- Upper half of a robot's controller case. Pupils plug in leads through it and lean on it with 100 N.
- Datum: base underside z = 0, centre x = y = 0, front -y.
- Base: 89.4 x 60.4, rim at z = 8.6, four 6 mm tabs up to 10.5 at ±18 on the rear and -x walls.
- Upper board: top at z = 17, 2.75 mm holes at x = -39 and 19, y = ±24.5. The cover holds it down, drawn by four 2.2 x 19 thread-forming screws that come up through these holes to z = 22.3.
- 27 ports: eight columns from x = -2.5, 5.08 apart towards -x; rows at y = -12, -1.3, 8.1 and 16.3. Plugs are 2.54 wide, pins at 2.54. First row: four with 4 pins, then four servos with 3; next two rows: 3 pins; last row: 2 pins in columns 1 and 2, battery in 5. All but servo and battery plugs have a 1 mm key on the -x side, central, or at the +y pin of four. The battery's header is 3.5 x 5.9, with a latch pocket 2.9 x 5.2 on its -x side.
- +x sockets: tops at z = 19.9 (y = -17.75) and 22.4 (y = 1, 19).
- Front: video, audio and, at x = 11, z = 18.5, charging.
- Start button: x = -28, y = -24, top at z = 24; no accidental presses.
- 3,000 a year.

The lid is pierced by 27 plug windows, and the strip beside the battery's is only 0.84 mm wide. That, with a hand on top, is why it is polycarbonate. Each port has its own window with 0.3 mm of play, shaped to its key, so a reversed sensor plug does not enter.

Four 4.6 mm bosses drop from the lid to the upper board, over its holes. They clamp the boards and carry the hand's load down: even 100 N on one boss, on 8.6 mm² at the board, is only 12 MPa. How the lid bears up between them has to be tested.

The lid is at 26.5 mm and steps down to 24.5 over the end sockets, which still leaves 1.8 mm above the tallest window. Small ribs back the pillars between these windows.

Socket windows and tab notches open to the seam, so the core forms them. Only the charging window and the shallow front recesses need a slide. The button stands 1 mm above the floor of a dish, 2.5 mm below the lid, out of a palm's way.

CAD program (CadQuery, mm):

```python
"""Case cover."""

import math
import cadquery as cq

PITCH, HOLE = 8, 4.2
PILOT = 1.7
SMALL_BOSS = 4.6
DRAFT = 1
ROOT_R = 0.5
CASE_L, CASE_W, CASE_R, CASE_WALL = 89.4, 60.4, 3, 1.5
FLANGE_T = 3
SEAM, LID, LOW_LID, STEP_X, STEP_RUN = 9, 26.5, 24.5, 22, 3
CASE_GAP = 0.4  # the seam stays open, so that the screws always clamp the boards
TAB_W, TAB_H, TAB_PLAY, TAB_PITCH = 6, 1.5, 0.2, 36  # two tabs on the rear wall and two on the card end locate the cover
PANEL_DEPTH, VIDEO_PANEL, AUDIO_PANEL_D = 0.4, (19, 15), 9  # shallow recesses round the front sockets
PI_T = 1.4
PI_Z = 5
PI_TOP = PI_Z + PI_T
PI_HOLES = [(x, y) for x in (-39, 19) for y in (-24.5, 24.5)]
VIDEO_X, AUDIO_X, POWER_X, NETWORK_Y, USB_Y = -10.5, 11, -31.9, -17.75, (1, 19)
VIDEO, NETWORK, USB, MICRO_USB = (15, 11, 6.4), (21, 16, 13.5), (17, 14.4, 16), (7.6, 5.6, 2.7)
AUDIO_D = 6
PORT_PLAY = 0.5
PIN_PITCH = 2.54
SPACER_L = 9
IO_T = 1.6
IO_Z = PI_TOP + SPACER_L
IO_TOP = IO_Z + IO_T
PLUG_PLAY = 0.3
KEY = 1  # a rib on each sensor and motor plug, which lets it seat only on a port of its own kind, one way round
INLET = (3.5, 5.9, 9.9)
LATCH_POCKET = (2.9, 5.2)
START_AT, DISH, DISH_Z = (-28, -24), (11, 9.5), 23
CHARGE_X, CHARGE_WINDOW = 11, (8.6, 5.2)
PORT_X = [-2.5 - 2 * PIN_PITCH * k for k in range(8)]
PORT_Y = (-12, -1.3, 8.1, 16.3)
PORTS = {
    **{f"I2C{k}": (PORT_X[k], PORT_Y[0], 4) for k in range(4)},
    **{f"S{k}": (PORT_X[k + 4], PORT_Y[0], 3) for k in range(4)},
    **{f"D{k}": (PORT_X[k], PORT_Y[1], 3) for k in range(8)},
    **{f"A{k}": (PORT_X[k], PORT_Y[2], 3) for k in range(8)},
    "M0": (PORT_X[0], PORT_Y[3], 2), "M1": (PORT_X[1], PORT_Y[3], 2), "BAT": (PORT_X[4], PORT_Y[3], 2),
}


def row(count, pitch=PITCH):
    return [(k - (count - 1) / 2) * pitch for k in range(count)]


def lean(height):
    return height * math.tan(math.radians(DRAFT))


def gate_cut(middle, width, low, high):
    """A window open to the seam, with draft: from height low (its closed end) to high."""
    half, wide = width / 2, width / 2 + lean(abs(high - low))
    return [(middle - half, low), (middle + half, low), (middle + wide, high), (middle - wide, high)]


def rounded(length, width, radius):
    return cq.Sketch().rect(length, width).vertices().fillet(radius).reset()


END_PORTS = [(NETWORK_Y, NETWORK), (USB_Y[0], USB), (USB_Y[1], USB)]


def seam_tabs(play=0.0, headroom=0.0):
    """The base's tabs or, with play and headroom, their notches in the cover."""
    left, right = [
        gate_cut(middle, TAB_W + 2 * play, SEAM + TAB_H + headroom, SEAM - 2 * CASE_GAP)
        for middle in row(2, TAB_PITCH)
    ]
    rear = (
        cq.Workplane("XZ", origin=(0, CASE_W / 2 - CASE_WALL - 1, 0))
        .polyline(left).close()
        .polyline(right).close()
        .extrude(-CASE_WALL - 2)
    )
    card_end = (
        cq.Workplane("YZ", origin=(-CASE_L / 2 + CASE_WALL + 1, 0, 0))
        .polyline(left).close()
        .polyline(right).close()
        .extrude(-CASE_WALL - 2)
    )
    return rear.union(card_end)


def lid_body(inset):
    """The cover's stepped shape with the dish for the start button: outside (0) or inside (the wall)."""
    step = STEP_X - inset * 0.3
    above_step = (
        cq.Workplane("XZ")
        .polyline([(step, LID - inset), (step + STEP_RUN, LOW_LID - inset), (CASE_L, LOW_LID - inset), (CASE_L, LID + 1), (step, LID + 1)])
        .close()
        .extrude(CASE_W, both=True)
    )
    dish = (
        cq.Workplane("XY", origin=(START_AT[0], -CASE_W / 2, DISH_Z - inset))
        .placeSketch(rounded(DISH[0] + 1.4 * inset, 2 * DISH[1] + 1.4 * inset, 1 + inset))
        .extrude(LID - DISH_Z + 1, taper=-20)
    )
    return (
        cq.Workplane("XY", origin=(0, 0, SEAM))
        .placeSketch(rounded(CASE_L - 2 * inset, CASE_W - 2 * inset, CASE_R - inset))
        .extrude(LID - inset - SEAM, taper=DRAFT)
        .cut(above_step)
        .edges()
        .filter(
            lambda e: e.BoundingBox().zmin > LOW_LID - inset - 0.1
            and (abs(e.Center().y) > 1 or abs(e.Center().x) > STEP_X + 2 * STEP_RUN)
        )
        .fillet(ROOT_R if inset else 1.4)
        .cut(dish)
    )


def cover_gates():
    """The socket windows and tab notches, open to the seam. The computer's own power socket gets only a 1 mm slot that clears its top: the base's wall keeps plugs out, as the computer is fed through its header."""
    audio_r, audio_z = AUDIO_D / 2 + PORT_PLAY, PI_TOP + AUDIO_D / 2
    front = (
        cq.Workplane("XZ", origin=(0, -CASE_W / 2 + CASE_WALL + 1, 0))
        .polyline(gate_cut(VIDEO_X, VIDEO[0] + 3 * PORT_PLAY, PI_TOP + VIDEO[2] + PORT_PLAY, SEAM)).close()
        .polyline(gate_cut(POWER_X, MICRO_USB[0] + 3 * PORT_PLAY, SEAM + 1, SEAM)).close()
        .moveTo(AUDIO_X - audio_r, audio_z - AUDIO_D)
        .lineTo(AUDIO_X + audio_r, audio_z - AUDIO_D)
        .lineTo(AUDIO_X + audio_r, audio_z)
        .threePointArc((AUDIO_X, audio_z + audio_r), (AUDIO_X - audio_r, audio_z))
        .close()
        .extrude(CASE_WALL + 2)
    )
    socket_end = cq.Workplane("YZ", origin=(CASE_L / 2 - CASE_WALL - 1, 0, 0))
    for y, size in END_PORTS:
        socket_end = socket_end.polyline(gate_cut(y, size[1] + PORT_PLAY, PI_TOP + size[2] + 0.3, SEAM)).close()
    return front.union(socket_end.extrude(CASE_WALL + 2)).union(seam_tabs(TAB_PLAY, CASE_GAP))


def front_recesses(depth):
    """The charging socket's window in its panel, the strip from there down to the audio socket, and the video socket's panel."""
    window_y, window_z = -CASE_W / 2 + CASE_WALL + 1, IO_TOP + 1.5
    window = (
        cq.Workplane("XZ", origin=(CHARGE_X, window_y, window_z))
        .rect(*CHARGE_WINDOW)
        .extrude(depth)
    )
    charge_panel = (
        cq.Workplane("XZ", origin=(CHARGE_X, window_y - CASE_WALL - 0.4, window_z))
        .rect(CHARGE_WINDOW[0] + 2.4, CHARGE_WINDOW[1] + 2.4)
        .extrude(depth)
    )
    panels = (
        cq.Workplane("XZ", origin=(0, -CASE_W / 2 + PANEL_DEPTH, 0))
        .moveTo(CHARGE_X, (SEAM + IO_TOP) / 2)
        .rect(AUDIO_PANEL_D, IO_TOP - SEAM)
        .moveTo(VIDEO_X, (SEAM + VIDEO_PANEL[1]) / 2)
        .rect(VIDEO_PANEL[0] + 2 * lean(SEAM - FLANGE_T), VIDEO_PANEL[1] - SEAM)
        .extrude(depth)
    )
    return window.union(charge_panel).union(panels)


def key_place(pins):
    """Beside the last pin of an I2C plug, and in the middle of the others."""
    return -(PIN_PITCH + KEY) / 2, row(pins, PIN_PITCH)[-1] if pins == 4 else 0


def plug_outlines():
    """The openings for all plugs, and for the battery header with the pocket for the latch."""
    outlines = cq.Sketch()
    for name, (x, y, pins) in PORTS.items():
        if name == "BAT":
            pocket = INLET[0] / 2 + LATCH_POCKET[0] + PLUG_PLAY
            outlines.push([(x, y)]).rect(INLET[0] + 2 * PLUG_PLAY, INLET[1] + 2 * PLUG_PLAY).reset()
            outlines.push([(x - pocket / 2, y)]).rect(pocket, LATCH_POCKET[1] + 2 * PLUG_PLAY).reset()
            continue
        outlines.push([(x, y)]).rect(PIN_PITCH + 2 * PLUG_PLAY, pins * PIN_PITCH + 2 * PLUG_PLAY).reset()
        if not name.startswith("S"):  # servo plugs are plain
            key_x, key_y = key_place(pins)
            outlines.push([(x + key_x, y + key_y)]).rect(KEY + 2 * PLUG_PLAY, KEY + 2 * PLUG_PLAY).reset()
    return outlines.clean()


cover = lid_body(0).cut(lid_body(CASE_WALL))
bosses = (
    cq.Workplane("XY", origin=(0, 0, LID - CASE_WALL + 0.5))
    .pushPoints(PI_HOLES)
    .circle(SMALL_BOSS / 2)
    .extrude(IO_TOP - LID + CASE_WALL - 0.5, taper=DRAFT)
)
pilots = (
    cq.Workplane("XY", origin=(0, 0, IO_TOP))
    .pushPoints(PI_HOLES)
    .circle(PILOT / 2)
    .extrude(LID - CASE_WALL - IO_TOP)
)
cover = cover.union(bosses).cut(pilots)

# Ribs behind the pillars between the sockets
for (y0, a), (y1, b) in zip(END_PORTS, END_PORTS[1:]):
    rib = (
        cq.Workplane("XZ", origin=(0, (y0 + a[1] / 2 + y1 - b[1] / 2) / 2, 0))
        .polyline([(CASE_L / 2 - 1, LOW_LID - 1), (CASE_L / 2 - 8, LOW_LID - 1), (CASE_L / 2 - 1, LOW_LID - 4.5)])
        .close()
        .extrude(0.6, both=True)
    )
    cover = cover.union(rib)

cover = cover.cut(cover_gates()).cut(front_recesses(5))
plugs = (
    cq.Workplane("XY", origin=(0, 0, LID - CASE_WALL))
    .placeSketch(plug_outlines())
    .extrude(CASE_WALL)
)
start_hole = (
    cq.Workplane("XY", origin=(START_AT[0], START_AT[1], SEAM))
    .circle(HOLE / 2)
    .extrude(LID - SEAM)
)
cover = cover.cut(plugs).cut(start_hole)

result = cover
```
